Above the door of an outdoor telecom cabinet, a member 814 mm long between the two door jambs closes the front up to the body's top, 2140 mm above the ground, where the ceiling lid's skirt hangs 14.5 mm down over it. The door's top edge is at 2073 mm and needs a 4 mm gap; behind it, 40 mm back from the front face, the member meets the jambs' gutters and holds the top of a raised seal frame, whose outside is at 2046 mm with 21.5 mm corner radii and on which a storm on the shut door presses rearward with 0.3 N per millimetre. A plate with lamp and door switch, under 1 kg, hangs from its back between 92 and 312 mm right of the middle and reaches up to 2070 mm; 500 a year are needed, for rain and −15 to +55 °C.

Rain that blows in over the door has to stay outside the seal, so the head is folded into a step: a front face 63 mm high, a 40 mm deep soffit 4 mm above the door, and a 31 mm gutter floor that ends at the seal frame.

The gutter floor is the part that bends. With the storm's 0.3 N/mm about 32 mm below the soffit, a 1.5 mm sheet sees 0.3 × 32 / (1.5² / 6), or some 26 MPa, even if the seal frame lends it no stiffness. Galvanised sheet of 1.5 mm is therefore enough, laser cut, with two plain bends, and coated after welding.

The gutter floor's ends are mitred to meet those of the jambs, and its lower corners follow the seal frame's radius. Its plain back gives the lamp and switch plate 24 mm of overlap to be welded on, with no holes through to the wet side.

The part in FreeCAD (millimetres):

```python
"""Head. x points up from the door's middle, 1108 above the ground; y runs rearward from the front face, and z along the head from its middle."""

import FreeCAD as App
import Part
from FreeCAD import Vector

T = 1.5
SKIN_R = 2.5
BODY_TOP = 2140
GUTTER = 40
DOOR_Z = 1108
DOOR_W = 806
DOOR_H = 1930
DOOR_GAP = 4
RECESS_X, RECESS_Z = DOOR_W / 2 + DOOR_GAP, DOOR_H / 2 + DOOR_GAP
LIP_X = 362
LIP_Z = 938
LIP_R = 20


def bend(shape, points, radius):
    """Round the edges along z that pass through the points."""
    edges = [
        e for e in shape.Edges
        if any((Vector(e.CenterOfMass.x, e.CenterOfMass.y, 0) - Vector(x, y, 0)).Length < 1e-4 for x, y in points)
        and e.BoundBox.ZLength > 1
    ]
    return shape.makeFillet(radius, edges)


edge = BODY_TOP - DOOR_Z
ends = (-RECESS_X, RECESS_X)

corner = (LIP_Z - LIP_R - T, LIP_X - LIP_R - T)
wall, half = RECESS_Z, RECESS_X - SKIN_R

# Folded sheet, full length
section = [
    (corner[0], GUTTER),
    (wall, GUTTER),
    (wall, 0),
    (edge, 0),
    (edge, T),
    (wall + T, T),
    (wall + T, GUTTER + T),
    (corner[0], GUTTER + T),
]
outline = Part.makePolygon([Vector(x, y, ends[0]) for x, y in section + section[:1]])
side = Part.Face(outline).extrude(Vector(0, 0, ends[1] - ends[0]))
side = bend(side, [(wall, GUTTER), (wall + T, T)], SKIN_R)
side = bend(side, [(wall + T, GUTTER + T), (wall, 0)], SKIN_R + T)

# Mitre the gutter flange and stop its bend short of both ends
notch = [
    corner,
    (wall - SKIN_R, half),
    (wall + 2 * T, half),
    (wall + 2 * T, ends[1] + T),
    (corner[0], ends[1] + T),
]
outline = Part.makePolygon([Vector(x, GUTTER - SKIN_R, z) for x, z in notch + notch[:1]])
mitre = Part.Face(outline).extrude(Vector(0, 2 * SKIN_R, 0))
side = side.cut(mitre)
side = side.cut(mitre.mirror(Vector(0, 0, 0), Vector(0, 0, 1)))

# Opening inside the lip
opening = Part.makeBox(2 * LIP_Z, 3 * T, 2 * LIP_X, Vector(-LIP_Z, GUTTER - T, -LIP_X))
opening = opening.makeFillet(LIP_R + T, [e for e in opening.Edges if abs(e.Length - 3 * T) < 1e-6])
side = side.cut(opening)

result = side.removeSplitter()
Part.show(result)
```
